The frame of a small servo, 100,000 a year: it sets every gear axis and holds motor and sensor. Datum: case middle, z = 0 at the upper seam, x toward the cable end; all axes at y 0.

- Lower seam at z -17.5, 40.5 x 20.2 mm.
- Motor 17 x 18 below, x -9.3, face at z -7.7: 4.4 mm pilot, M1.6 threads at y ±5.5, pinion up to z -3.2.
- 1.5 mm pins, standing unaided until the gear cover holds their tops at z 11.3: x -0.75 from z -7.7, x -9.75 from z -1.7.
- The pinion meets a 14.6 mm wheel at x -0.75, underside z -4.8.
- The gear at x -9.75 turns on a face at z 1.1. Below, it is hollow, 7 mm clear, down to z -3.15.
- Bearing bore 6 mm at x 10.25, z -2.05 to 0.95, 95 N.
- Sensor below it: 11 mm body, 4.6 mm bush, 3 mm shaft passing up; ears at (3.75, -3.75) and (16.75, 3.75); a 5 mm wide tab reaches 7.4 mm from the axis, to (6.55, 6.4).
- Output wheel 17.3 mm, underside z -0.55.
- Case screws 2 mm, x ±17.9, y ±7.8.
- Gear cover on the upper seam, walls 1 mm, located by this part; it holds the pins' tops and the output's upper bearing.
- Control board 17.2 mm wide, 1 mm thick, x 1 to 18.6, underside z -14.4; notched from x 15.6 to pass between the screw posts, 11 mm wide there; backed from above and stopped toward the motor.

One moulding in PA6-GF30 carries all the seats listed but the gear cover's, so no joint between pieces adds error to their spacing. A lip locates the cover with 0.06 mm of play a side, which can lean the pins and the output shaft together. Walls are 1.3 mm, and a 1.5 mm deck separates gears from motor.

The pin at x -9.75 stands 0.45 mm from the motor's axis and cannot reach the deck. A hood over the pinion carries it. The hood is 6.2 mm across, fits inside the hollow gear, and is open toward the wheel. That window also lets the mould's core pin shut off without a slide.

Pin bores are 1.485 mm wide and 2.8 mm deep, so they grip the pins, which stand by themselves until the gear cover holds their tops. The motor's pilot has 0.03 mm of play.

The bearing slides on a 5.99 mm boss with a 3.6 mm hole for the sensor's shaft. Below the deck, a keyed pocket and two screw bosses hold the sensor. The upper rim is cut 1 mm deep round the output wheel, which leaves 0.45 mm under it.

CAD program (CadQuery, mm):

```python
"""Middle case."""

import math
import cadquery as cq

LENGTH, WIDTH = 40.5, 20.2
COVER_H = 12.5
MIDDLE_H = 17.5
CORNER = 0.9
CORNER_R = 1
DRAFT = 0.6
OUTPUT_X = LENGTH / 2 - 10
RING_H = 0.7
SCREW_X, SCREW_Y = 17.9, 7.8
COVER_WALL, WALL, DECK_T = 1, 1.3, 1.5
FIT, LEAD_IN = 0.06, 0.3  # play a side at seams, and the chamfer of seats
LIP_T, LIP_H, LIP_BREAK = 0.85, 0.5, 8  # the lip breaks off beside the output wheel
LUG_L = 1.2
LUG_T = 1
ROOM_R, ROOT_R = 0.6, 0.3  # upright inside corners, and roots of walls and hubs
POST_R, SCREW_CLEAR, SCREW_PILOT = 2, 2.2, 1.7
RIB_T = 0.9
PUSH_FIT, PILOT_FIT = 0.01, 0.03  # play of the pins' tops and the bearings' bores, and of the motor's and potentiometer's pilots
PIN_GRIP = 0.015
STAGE_1 = (0.3, 10, 47, 1.2, 0.05)
STAGE_2 = (0.3, 11, 49, 2, 0.04)
STAGE_3 = (0.45, 9, 31, 3.2, 0.045)
STAGE_4 = (0.55, 10, 30, 5.8, 0.04)
SHIFT = 0.25
GAP, END_PLAY = 0.3, 0.15  # room between pieces that pass each other, and along the axes
WHEEL_GAP = GAP + END_PLAY  # between two gears, which both float
PIN_D = 1.5
PIN_BOSS_D = 3.2
CENTRE_PIN_L, SHORT_PIN_L, SHORT_SEAT = 19, 13, 2.8
PIN_COVER = 1.2
SKIRT_H = 1.5
BEARING_BORE = 6
BEARING_W = 3
SHOULDER_D = 6.8
MOTOR_D = 17
MOTOR_L = 18
MOTOR_BOSS_D = 4.4
MOTOR_SHAFT_L = 4.5
MOTOR_SCREW_Y = 5.5
MOTOR_SCREW_D = 1.6
POT_D = 11
POT_T = 3.8
POT_BUSH_D = 4.6
POT_BUSH_H = 2.5
POT_SHAFT_D = 3
POT_TAB_W = 5
POT_TAB_REACH = 7.4
POT_TAB_T = 1.5
POT_EAR_REACH = 7.5
POT_EAR_T = 1
POT_TURN = -60
SCREW_D = 2
BOARD_X0 = 1
BOARD_W = 17.2
BOARD_T = 1
BOARD_Z = -14.4
BOARD_REST_X, BOARD_REST = 1.7, 0.8


def centres(stage):
    module, pinion, wheel = stage[:3]
    return module * (pinion + wheel) / 2


def wheel_tip(stage):
    return stage[0] * (stage[2] / 2 + 1 - SHIFT)


CENTRE_X = OUTPUT_X - centres(STAGE_4)
SHORT_X = CENTRE_X - centres(STAGE_2)
MOTOR_X = CENTRE_X - centres(STAGE_1)
UPPER_BEARING_Z = COVER_H + RING_H - COVER_WALL - BEARING_W
WHEEL_3_Z = UPPER_BEARING_Z - GAP - STAGE_3[3]
OUTPUT_WHEEL_Z = WHEEL_3_Z - WHEEL_GAP - STAGE_4[3]
OUTPUT_Z = OUTPUT_WHEEL_Z - SKIRT_H
GEAR_3_Z = OUTPUT_WHEEL_Z - END_PLAY
GEAR_2_Z = GEAR_3_Z - WHEEL_GAP - STAGE_2[3]
GEAR_1_Z = GEAR_2_Z - WHEEL_GAP - STAGE_1[3]
DECK_Z = GEAR_1_Z - GAP
CEILING_Z = DECK_Z - DECK_T
POT_Z = CEILING_Z - END_PLAY
POT_EAR_Z = POT_Z - POT_T + POT_EAR_T
PIN_TOP = COVER_H - PIN_COVER
CENTRE_PIN_Z = MOTOR_Z = PIN_TOP - CENTRE_PIN_L
HOOD_Z = MOTOR_Z + MOTOR_SHAFT_L + GAP
SHORT_PIN_Z = PIN_TOP - SHORT_PIN_L
SHORT_BOSS_Z = SHORT_PIN_Z + SHORT_SEAT
HOOD_BORE = MOTOR_BOSS_D + PILOT_FIT
SCREW_SPOTS = [(sx * SCREW_X, sy * SCREW_Y) for sx in (-1, 1) for sy in (-1, 1)]
MOTOR_SCREW_SPOTS = [(MOTOR_X, s * MOTOR_SCREW_Y) for s in (-1, 1)]
POT_PLACE = cq.Location((OUTPUT_X, 0, 0), (0, 0, 1), POT_TURN)
POT_SCREW_SPOTS = [(POT_PLACE * cq.Location((0, s * POT_EAR_REACH, 0))).toTuple()[0][:2] for s in (-1, 1)]
LUG_X, LUG_Y = SCREW_X - POST_R - FIT - LUG_L / 2, WIDTH / 2 - WALL - FIT - LUG_T / 2
BOARD_LUGS = [(x, s * LUG_Y) for x in (BOARD_REST_X, LUG_X) for s in (-1, 1)]
SLOPE = math.tan(math.radians(DRAFT))


def level(z):
    return cq.Workplane("XY", origin=(0, 0, z))


def case_outline():
    """The plan of the case at a seam."""
    return (
        cq.Sketch()
        .rect(LENGTH, WIDTH)
        .vertices()
        .chamfer(CORNER)
        .reset()
        .vertices()
        .fillet(CORNER_R)
        .reset()
    )


def case_room(wall, post=POST_R, corner=ROOM_R):
    """The plan of the room inside the walls and the four screw posts."""
    return (
        cq.Sketch()
        .rect(LENGTH - 2 * wall, WIDTH - 2 * wall)
        .rarray(2 * (SCREW_X + post), 2 * (SCREW_Y + post), 2, 2)
        .rect(4 * post, 4 * post, mode="s")
        .reset()
        .vertices("not(<X or >X or <Y or >Y)")
        .fillet(post)
        .reset()
        .vertices("<X or >X or <Y or >Y")
        .fillet(corner)
        .reset()
    )


def hollow(plan, z, depth):
    """The room that a core leaves: drafted, and rounded where its walls meet its floor."""
    room = level(z).placeSketch(plan).extrude(depth, taper=DRAFT)
    return room.faces(">Z" if depth > 0 else "<Z").edges().fillet(ROOT_R)


def screw_way(z0, z1):
    """A case screw's clearance hole, formed by two tapered pins that meet in the middle."""
    waist, end = SCREW_CLEAR / 2, SCREW_CLEAR / 2 + (z1 - z0) / 2 * SLOPE
    return (
        cq.Workplane("XZ")
        .polyline([(0, z0), (end, z0), (waist, (z0 + z1) / 2), (end, z1), (0, z1)])
        .close()
        .revolve(360, (0, 0, 0), (0, 1, 0))
    )


def mouth(x, y, z, diameter, way, size=LEAD_IN):
    """The lead-in of a hole that opens at level z, upward (way 1) or downward (-1)."""
    return cq.Solid.makeCone(
        diameter / 2 + size, diameter / 2 - size / 2, 1.5 * size, cq.Vector(x, y, z), cq.Vector(0, 0, -way)
    )


case = level(-MIDDLE_H).placeSketch(case_outline()).extrude(MIDDLE_H, taper=DRAFT)
case = case.cut(hollow(case_room(WALL), -MIDDLE_H, MIDDLE_H + CEILING_Z))

# Lip that locates the gear cover, and the tray of the deck
case = case.union(level(0).placeSketch(case_room(COVER_WALL + FIT, POST_R + FIT)).extrude(LIP_H, taper=5))
tray = case_room(COVER_WALL + FIT + LIP_T, POST_R + FIT + LIP_T, ROOT_R + FIT)
case = case.cut(hollow(tray, LIP_H, DECK_Z - LIP_H))

# Room for the output wheel, which dips below the seam
lip_end = level(0).moveTo(OUTPUT_X - LIP_BREAK / 2, 0)
case = (
    case
    .cut(lip_end.rect(SCREW_X - OUTPUT_X + LIP_BREAK / 2, WIDTH, centered=(False, True)).extrude(LIP_H))
    .cut(
        level(0)
        .moveTo(OUTPUT_X - LIP_BREAK / 2, 0)
        .rect(LENGTH / 2, LIP_BREAK, centered=(False, True))
        .extrude(LIP_H)
    )
    .cut(level(0).moveTo(OUTPUT_X, 0).circle(wheel_tip(STAGE_4) + GAP).extrude(OUTPUT_WHEEL_Z - WHEEL_GAP))
)

# Hollow boss for the lower bearing, with its ribs
case = (
    case
    .union(level(DECK_Z).moveTo(OUTPUT_X, 0).rect(RIB_T, WIDTH - 2 * WALL).extrude(WALL, taper=DRAFT))
    .union(
        level(DECK_Z)
        .moveTo(OUTPUT_X, 0)
        .rect(LENGTH / 2 - WALL - OUTPUT_X, RIB_T, centered=(False, True))
        .extrude(WALL, taper=DRAFT)
    )
    .union(level(DECK_Z).moveTo(OUTPUT_X, 0).circle(SHOULDER_D / 2).extrude(OUTPUT_Z - DECK_Z))
    .union(
        level(DECK_Z)
        .moveTo(OUTPUT_X, 0)
        .circle((BEARING_BORE - PUSH_FIT) / 2)
        .extrude(OUTPUT_Z + BEARING_W - DECK_Z)
        .faces(">Z")
        .edges()
        .chamfer(LEAD_IN)
    )
)

# Hood over the motor pinion, open toward the first gear; it carries the short pin
hood_h = HOOD_Z + RIB_T - DECK_Z
hood = (
    level(DECK_Z)
    .moveTo(MOTOR_X, 0)
    .circle(HOOD_BORE / 2 + RIB_T)
    .extrude(hood_h, taper=DRAFT)
    .intersect(
        level(DECK_Z)
        .moveTo(SHORT_X + PIN_BOSS_D / 2 + FIT - MOTOR_D / 2, 0)
        .rect(MOTOR_D, MOTOR_D)
        .extrude(hood_h, taper=DRAFT)
    )
)
case = (
    case
    .union(hood)
    .union(level(HOOD_Z + RIB_T).moveTo(SHORT_X, 0).circle(PIN_BOSS_D / 2).extrude(SHORT_BOSS_Z - HOOD_Z - RIB_T))
    .union(level(MOTOR_Z).moveTo(CENTRE_X, 0).circle(PIN_BOSS_D / 2).extrude(GEAR_1_Z - END_PLAY / 2 - MOTOR_Z))
)

# Seat and cradle of the motor; the cradle is also the ledge that the centre pin is pressed down to
case = (
    case
    .union(
        level(CEILING_Z)
        .moveTo(MOTOR_X, 0)
        .slot2D(2 * MOTOR_SCREW_Y + 2 * POST_R, 2 * POST_R, 90)
        .extrude(MOTOR_Z - CEILING_Z)
    )
    .union(level(CEILING_Z).moveTo(MOTOR_X, 0).circle(HOOD_BORE / 2 + WALL).extrude(MOTOR_Z - CEILING_Z))
)
cradle_r, cradle_end = MOTOR_D / 2 + GAP / 2, MOTOR_X + 0.35 * MOTOR_D
cradle_h = 0.4 * MOTOR_L
cradle = (
    level(CEILING_Z)
    .moveTo(MOTOR_X, 0)
    .circle(cradle_r + COVER_WALL)
    .extrude(-cradle_h, taper=DRAFT)
    .intersect(
        level(CEILING_Z)
        .moveTo(cradle_end, 0)
        .rect(MOTOR_D, 2 * MOTOR_D, centered=(False, True))
        .extrude(-cradle_h, taper=DRAFT)
    )
    .union(
        level(CEILING_Z)
        .moveTo(cradle_end, 0)
        .rect(COVER_WALL, WIDTH - WALL, centered=(False, True))
        .extrude(-cradle_h, taper=DRAFT)
    )
    .cut(
        level(CEILING_Z - cradle_h)
        .moveTo(MOTOR_X, 0)
        .circle(cradle_r + cradle_h * SLOPE)
        .extrude(cradle_h, taper=DRAFT)
    )
)
case = case.union(cradle)

# Pocket of the potentiometer, keyed by its tab, and the bosses that its ears are screwed to; one is tied to the wall and a post
case = case.union(level(CEILING_Z).moveTo(OUTPUT_X, 0).circle(POT_D / 2 + 2 * FIT + RIB_T).extrude(-POT_TAB_T))
boss_r, boss_h = POST_R + FIT, POT_EAR_Z - CEILING_Z
tie_x = LENGTH / 2 - WALL / 2
x, y = POT_SCREW_SPOTS[1]
case = (
    case
    .union(level(CEILING_Z).pushPoints(POT_SCREW_SPOTS[:1]).circle(boss_r).extrude(boss_h, taper=DRAFT))
    .union(
        level(CEILING_Z)
        .moveTo(x, y - boss_r)
        .lineTo(tie_x, y - boss_r)
        .lineTo(tie_x, y + boss_r)
        .lineTo(x, y + boss_r)
        .threePointArc((x - boss_r, y), (x, y - boss_r))
        .close()
        .extrude(boss_h, taper=DRAFT)
    )
    .union(
        level(CEILING_Z)
        .polyline([(x - POST_R, y), (tie_x, y), (tie_x, SCREW_Y), (SCREW_X - POST_R + GAP, SCREW_Y)])
        .close()
        .extrude(boss_h, taper=DRAFT)
    )
)
pot_spread = POT_T * SLOPE  # the pocket widens toward its mouth
tab_reach = POT_TAB_REACH + pot_spread
case = (
    case
    .cut(
        level(CEILING_Z - POT_T)
        .moveTo(OUTPUT_X, 0)
        .circle(POT_D / 2 + 2 * FIT + pot_spread)
        .extrude(POT_T, taper=DRAFT)
    )
    .cut(
        cq.Workplane("XY", origin=(OUTPUT_X, 0, CEILING_Z - POT_T))
        .transformed(rotate=(0, 0, POT_TURN))
        .moveTo(-tab_reach / 2, 0)
        .rect(tab_reach, POT_TAB_W + 2 * FIT + 2 * pot_spread)
        .extrude(POT_T, taper=DRAFT)
    )
)

# Ribs that back the board, and two that keep it from sliding toward the motor
case = (
    case
    .union(
        level(CEILING_Z)
        .pushPoints([(x, math.copysign(BOARD_W / 2, y)) for x, y in BOARD_LUGS])
        .rect(LUG_L + 2 * GAP, 2 * BOARD_REST)
        .extrude(BOARD_Z + BOARD_T + END_PLAY - CEILING_Z, taper=DRAFT)
    )
    .union(
        level(CEILING_Z)
        .pushPoints([(BOARD_X0 - FIT - LUG_L / 2, s * BOARD_W / 2) for s in (-1, 1)])
        .rect(LUG_L, 2 * BOARD_REST)
        .extrude(BOARD_Z - CEILING_Z, taper=DRAFT)
    )
)

# Holes
case = (
    case
    .cut(level(CEILING_Z).moveTo(OUTPUT_X, 0).circle((POT_BUSH_D + PILOT_FIT) / 2).extrude(POT_BUSH_H + GAP))
    .cut(level(CEILING_Z).moveTo(OUTPUT_X, 0).circle(POT_SHAFT_D / 2 + GAP).extrude(MIDDLE_H))
    .cut(mouth(OUTPUT_X, 0, CEILING_Z, POT_BUSH_D, -1))
    .cut(level(MOTOR_Z).moveTo(MOTOR_X, 0).circle(HOOD_BORE / 2).extrude(HOOD_Z - MOTOR_Z))
    .cut(mouth(MOTOR_X, 0, MOTOR_Z, HOOD_BORE, -1))
)
for x, floor, top in ((CENTRE_X, CENTRE_PIN_Z, GEAR_1_Z - END_PLAY / 2), (SHORT_X, SHORT_PIN_Z, SHORT_BOSS_Z)):
    case = case.cut(level(floor).moveTo(x, 0).circle((PIN_D - PIN_GRIP) / 2).extrude(top - floor))
    case = case.cut(mouth(x, 0, top, PIN_D, 1, LEAD_IN / 2))
case = case.cut(
    level(-MIDDLE_H)
    .pushPoints(MOTOR_SCREW_SPOTS)
    .circle((MOTOR_SCREW_D + SCREW_CLEAR - SCREW_D) / 2)
    .extrude(2 * MIDDLE_H)
)
for x, y in POT_SCREW_SPOTS:
    case = case.cut(level(POT_EAR_Z).moveTo(x, y).circle(SCREW_PILOT / 2).extrude(DECK_Z - POT_EAR_Z))
    case = case.cut(mouth(x, y, POT_EAR_Z, SCREW_PILOT, -1, LEAD_IN / 2))
for x, y in SCREW_SPOTS:
    case = case.cut(screw_way(-MIDDLE_H, 0).translate((x, y, 0)))
    case = case.cut(mouth(x, y, 0, SCREW_CLEAR, 1))

result = case
```
